The motors and electronics of a pool robot sit in a dry box that is open at the bottom; design the part that closes it, 40,000 a year. From the box's centre (x, y) and the pool floor (z), in mm, the box's flange is 315 × 93 at z 84, round an opening of 289 × 65 with corners of 3.5. It has a gasket on a 295.2 × 72 line and ST3.5 screw bosses at x ±30 and ±90, y ±42, and at x ±151, y ±40. The robot's floor panel lies below at z 67 and is screwed on with ST4.2 screws at x ±140, y ±26. Inside, a 102 × 56 circuit board is centred at x −86, with holes at ±46, ±23 and its underside at z 91 and its two motor sockets at x −108, y ±21, and a 60 × 40 drying bag lies at x 55 to 115. Water presses with 0.3 bar, and no screw may open a path into the box.

At 0.3 bar the water pushes the lid with 0.03 × 295 × 72 = 640 N, onto its gasket and not off it. A 4 mm plate of PP-GF30 carries that. Below it, three long ribs and four cross ribs, up to 8 deep, use part of the 13 mm over the floor panel.

Every hole that could leak is blind or outside the gasket. The twelve screws pass through outside its line. Four feet, 13 long, reach the floor panel, and their pilots stop at the plate's underside. The board's four posts have blind pilots from inside, which leave 2.4 of plate.

A lip 3 high fits inside the box wall with 0.25 of play and centres the lid while the screws go in. Ribs 10 high make a nest for the drying bag, and two short posts support the board under its sockets. All of this pulls straight up or down, so the injection mould needs no slides.

CAD program (CadQuery, mm):

```python
"""Box lid."""

import math
import cadquery as cq

SIDES = (1, -1)
FRAME_WALL = 3
PILOT = 3.3
BOSS = 8.4
SMALL_CLEAR = 3.8
RECESS_TOP = 64
BOX_Z = 84
BOX_WALL = 3.5
BOX_HALF = (148, 36)
FLANGE, LID_PLATE = (157.5, 46.5), 4
BOX_SCREWS = [(t * x, s * y) for x, y in ((30, 42), (90, 42), (151, 40)) for s in SIDES for t in SIDES]
BOX_FEET = [(s * 140, t * 26) for s in SIDES for t in SIDES]
BOARD_X = -86
BOARD_Z = 91
BOARD_HOLES = [(s * 46, t * 23) for s in SIDES for t in SIDES]
SOCKETS = {"supply": (30, 19), "pump": (30, -19), "left": (-22, 21), "right": (-22, -21)}


def level(z, x=0):
    return cq.Workplane("XY", origin=(x, 0, z))


def centred(half_u, half_v, r):
    return cq.Sketch().rect(2 * half_u, 2 * half_v).vertices().fillet(r)


def boss(spots, d, start, end, draft=0.6):
    return level(start).pushPoints(spots).circle(d / 2).extrude(end - start, taper=draft)


def pilot(spots, d, mouth, floor, draft=0.6):
    """A screw's pilot hole with its lead-in; it has its size 5 deep."""
    way, slope = math.copysign(0.5, floor - mouth), math.tan(math.radians(draft))
    tool = (
        cq.Workplane("XZ")
        .polyline([
            (0, mouth),
            (d / 2 + 0.45, mouth),
            (d / 2 + 4.5 * slope, mouth + way),
            (d / 2 - (abs(floor - mouth) - 5) * slope, floor),
            (0, floor),
        ])
        .close()
        .revolve(360, (0, 0, 0), (0, 1, 0))
        .val()
    )
    return cq.Workplane("XY").pushPoints(spots).eachpoint(lambda loc: tool.moved(loc))


BOARD_SCREWS = [(BOARD_X + x, y) for x, y in BOARD_HOLES]
DESICCANT = (55, 115, -20, 20)

under = BOX_Z - LID_PLATE
lid = level(BOX_Z).placeSketch(centred(*FLANGE, 10)).extrude(-LID_PLATE, taper=1)

lip = (BOX_HALF[0] - BOX_WALL - 0.25, BOX_HALF[1] - BOX_WALL - 0.25)
lid = lid.union(
    level(BOX_Z).placeSketch(centred(*lip, 3.5)).extrude(3, taper=3)
    .cut(level(BOX_Z).placeSketch(centred(lip[0] - 2, lip[1] - 2, 1.5)).extrude(3))
)

lid = lid.union(level(under).pushPoints([(0, y) for y in (-26, 0, 26)]).rect(274, 2.6).extrude(-8, taper=1))
lid = lid.union(level(under).pushPoints([(x, 0) for x in (-93, -31, 31, 93)]).rect(2.6, 72).extrude(-7.5, taper=1))

lid = lid.union(boss(BOX_FEET, BOSS + 0.4, under, RECESS_TOP + FRAME_WALL))
lid = lid.cut(pilot(BOX_FEET, PILOT, RECESS_TOP + FRAME_WALL, under))
lid = lid.union(boss(BOARD_SCREWS, 6.4, BOX_Z, BOARD_Z))
lid = lid.cut(pilot(BOARD_SCREWS, 2.3, BOARD_Z, BOX_Z - 1.6))
lid = lid.union(boss([(BOARD_X + SOCKETS["left"][0], s * 25.5) for s in SIDES], 3.6, BOX_Z, BOARD_Z))  # rests under the motors' sockets

x0, x1, y0, y1 = DESICCANT
nest_x, nest_u, nest_v = (x0 + x1) / 2, (x1 - x0) / 2, (y1 - y0) / 2
lid = lid.union(
    level(BOX_Z, nest_x).placeSketch(centred(nest_u + 2.2, nest_v + 2.2, 5.2)).extrude(10, taper=1)
    .cut(level(BOX_Z + 10, nest_x).placeSketch(centred(nest_u + 0.1, nest_v + 0.1, 3.1)).extrude(-10, taper=1))
)

lid = lid.cut(level(BOX_Z).pushPoints(BOX_SCREWS).circle(SMALL_CLEAR / 2).extrude(-LID_PLATE))

result = lid
```
